- Holds a small gear motor against the underside of a robot car's base plate.
- Datum: plate's underside, at the middle of the gearbox; x along the shaft, positive toward the wheel.
- Motor: gearbox 12 wide, 10 high, 9 long, with open gears between two end plates. It may be fitted either way up. Behind it is a 12 mm round can, flattened to 10 high. The shaft leaves at the other end.
- Plate: 3 mm acrylic with two 2.4 mm holes for M2 screws, at x 0, 10 mm either side of the shaft. The plate mustn't be bent.
- Wheel: tyre's inner face at x 6.5; a 6.6 mm boss round the shaft reaches in to x 5.5.
- Loads: 40 N·mm motor stall torque; 5.4 N on the wheel, 16 mm out from the datum, when the car is lifted by it.
- The motor mustn't slide or rattle.
- 2,000 a year.

The motor has no mounting face of its own here, so a saddle goes over the gearbox and screws to the plate. It is injection-moulded in ABS, since the grip depends on small ribs and lugs that moulding gives at no extra cost per piece.

The ears seat flat on the plate, so tightening bends neither part. The grip comes instead from four ribs in the roof, over the gearbox's end plates, which crush by 0.1 mm. Lugs in the roof's corners at both ends stop the gearbox from sliding. They leave the middle free for the round can and the wheel's boss, and they stay clear of the gears either way up.

At 12.5 mm long, the bracket ends 0.25 mm short of the tyre's face. Walls are 1.6 mm, with 0.5 degrees of draft. The ears are 3.6 mm thick, with hexagonal traps for M2 nuts over a 1.8 mm floor. Stall torque puts only 40 / 20 = 2 N on each screw. Lifting by the wheel tilts the bracket with 5.4 x 16 = 86 N·mm: to be tested.

The model, in FreeCAD:

```python
"""Motor bracket."""

import math
import FreeCAD as App
import Part
from FreeCAD import Vector

M2_HOLE = 2.2
NUTS = {3: (5.5, 2.4), 2: (4, 1.6)}  # ISO 4032: across flats, high
DRAFT, SHUT_OFF = 0.5, 3.2  # degrees of lean on moulded walls, and where the mould's halves meet
MOULD_R = 0.5
MOTOR_W = 12
MOTOR_H = 10
GEARBOX_L = 9
BRACKET_L, BRACKET_WALL, BRACKET_HOLES, BRACKET_SPAN = 12.5, 1.6, 20, 28
BRACKET_PLAY, BRACKET_EAR, BRACKET_EAR_W, BRACKET_FLOOR = 0.2, 3.6, 7.5, 1.8  # the ears seat flat on the base plate
BRACKET_LUG, BRACKET_LEAD_IN = (2.2, 2.9), 0.4  # corner lugs at both ends hold the gearbox either way up, clear of its gears
BRACKET_RIB, BRACKET_RIB_APART, BRACKET_CRUSH = (1.5, 0.8), 6, 0.1  # four ribs in the roof crush on the gearbox's plates


def prism(points, along):
    """A closed polygon through the points, extruded along a vector."""
    return Part.Face(Part.makePolygon(points + points[:1])).extrude(along)


def lean(high, degrees):
    """How far a wall leans in over its height."""
    return high * math.tan(math.radians(degrees))


def hexagon(flat, y, z):
    """A hexagon with a corner on +x; flat is the distance from its centre to a side."""
    r = flat / math.cos(math.radians(30))
    corners = [Vector(r * math.cos(math.radians(60 * k)), y + r * math.sin(math.radians(60 * k)), z) for k in range(6)]
    return Part.makePolygon(corners + corners[:1])


def make_bracket_blank():
    """The bracket's outside, drawn upside down: z = 0 is the ears' face on the base plate and z runs down from it in the car, x runs along the motor."""
    high, wide = MOTOR_H + BRACKET_PLAY + BRACKET_WALL, MOTOR_W + BRACKET_PLAY + 2 * BRACKET_WALL
    x, y = BRACKET_L / 2, wide / 2
    x_top, y_top = x - lean(high, SHUT_OFF), y - lean(high, DRAFT)
    across = prism([Vector(-BRACKET_L, -y, 0), Vector(-BRACKET_L, y, 0),
                    Vector(-BRACKET_L, y_top, high), Vector(-BRACKET_L, -y_top, high)], Vector(2 * BRACKET_L, 0, 0))
    along = prism([Vector(-x, -wide, 0), Vector(x, -wide, 0),
                   Vector(x_top, -wide, high), Vector(-x_top, -wide, high)], Vector(0, 2 * wide, 0))
    blank = across.common(along)

    # the long top edges, then the outlines of both end faces
    edges = [e for e in blank.Edges if e.CenterOfMass.z > high - 0.1 and abs(e.CenterOfMass.y) > 1]
    blank = blank.makeFillet(BRACKET_WALL + MOULD_R, edges)
    edges = [e for e in blank.Edges if abs(e.CenterOfMass.x) > x_top - 0.1 and e.CenterOfMass.z > 1]
    blank = blank.makeFillet(MOULD_R, edges)

    # ears with round ends
    r = BRACKET_EAR_W / 2
    r_top = r - lean(BRACKET_EAR, 2 * DRAFT)
    reach = BRACKET_SPAN / 2 - r
    ears = prism([Vector(-r, -reach, 0), Vector(r, -reach, 0),
                  Vector(r_top, -reach, BRACKET_EAR), Vector(-r_top, -reach, BRACKET_EAR)], Vector(0, 2 * reach, 0))
    tip = Part.makeCone(r, r_top, BRACKET_EAR, Vector(0, reach, 0), Vector(0, 0, 1), 180)
    other_tip = tip.rotated(Vector(0, 0, 0), Vector(0, 0, 1), 180)
    blank = blank.fuse([ears, tip, other_tip]).removeSplitter()

    # where the ears' tops meet the walls
    edges = [e for e in blank.Edges
             if abs(e.CenterOfMass.z - BRACKET_EAR) < 0.1 and abs(e.CenterOfMass.x) < 0.1 and abs(e.CenterOfMass.y) < y]
    return blank.makeFillet(MOULD_R, edges)


def make_bracket_pocket():
    """Room for the N20's 12 x 10 x 9 gearbox; its round can passes between the lugs."""
    deep, half, end = MOTOR_H + BRACKET_PLAY, (MOTOR_W + BRACKET_PLAY) / 2, (GEARBOX_L + BRACKET_PLAY) / 2
    roof, rib = half - lean(deep, DRAFT), BRACKET_PLAY + BRACKET_CRUSH
    wall = [(half + BRACKET_LEAD_IN, 0), (half, BRACKET_LEAD_IN), (roof, deep)]
    section = wall + [(-y, z) for y, z in reversed(wall)]
    pocket = prism([Vector(-BRACKET_L, y, z) for y, z in section], Vector(2 * BRACKET_L, 0, 0))
    edges = [e for e in pocket.Edges if e.CenterOfMass.z > deep - 0.1 and abs(e.CenterOfMass.x) < 1]
    pocket = pocket.makeFillet(BRACKET_PLAY, edges)

    lugs, ribs = [], []
    for i in (-1, 1):
        for j in (-1, 1):
            lugs.append(prism([Vector(i * end, j * (roof - BRACKET_LUG[0]), deep),
                               Vector(i * end, j * (roof + BRACKET_LUG[0]), deep - 2 * BRACKET_LUG[1]),
                               Vector(i * end, j * (roof + BRACKET_LUG[0]), deep)], Vector(i * BRACKET_L, 0, 0)))
            y = j * BRACKET_RIB_APART / 2
            ribs.append(prism([Vector(i * end, y - BRACKET_RIB[1] / 2, deep),
                               Vector(i * end, y, deep - rib),
                               Vector(i * end, y + BRACKET_RIB[1] / 2, deep)], Vector(-i * BRACKET_RIB[0], 0, 0)))
    return pocket.cut(lugs).cut(ribs)


bracket = make_bracket_blank().cut(make_bracket_pocket())
for y in (-BRACKET_HOLES / 2, BRACKET_HOLES / 2):
    flat = NUTS[2][0] / 2 + 0.1
    trap = Part.makeLoft([hexagon(flat, y, BRACKET_FLOOR),
                          hexagon(flat + lean(BRACKET_EAR, DRAFT), y, BRACKET_FLOOR + BRACKET_EAR)], True, True)  # traps for the M2 nuts
    bracket = bracket.cut(trap)
    bracket = bracket.cut(Part.makeCylinder(M2_HOLE / 2, BRACKET_FLOOR, Vector(0, y, 0)))

result = bracket
Part.show(result)
```
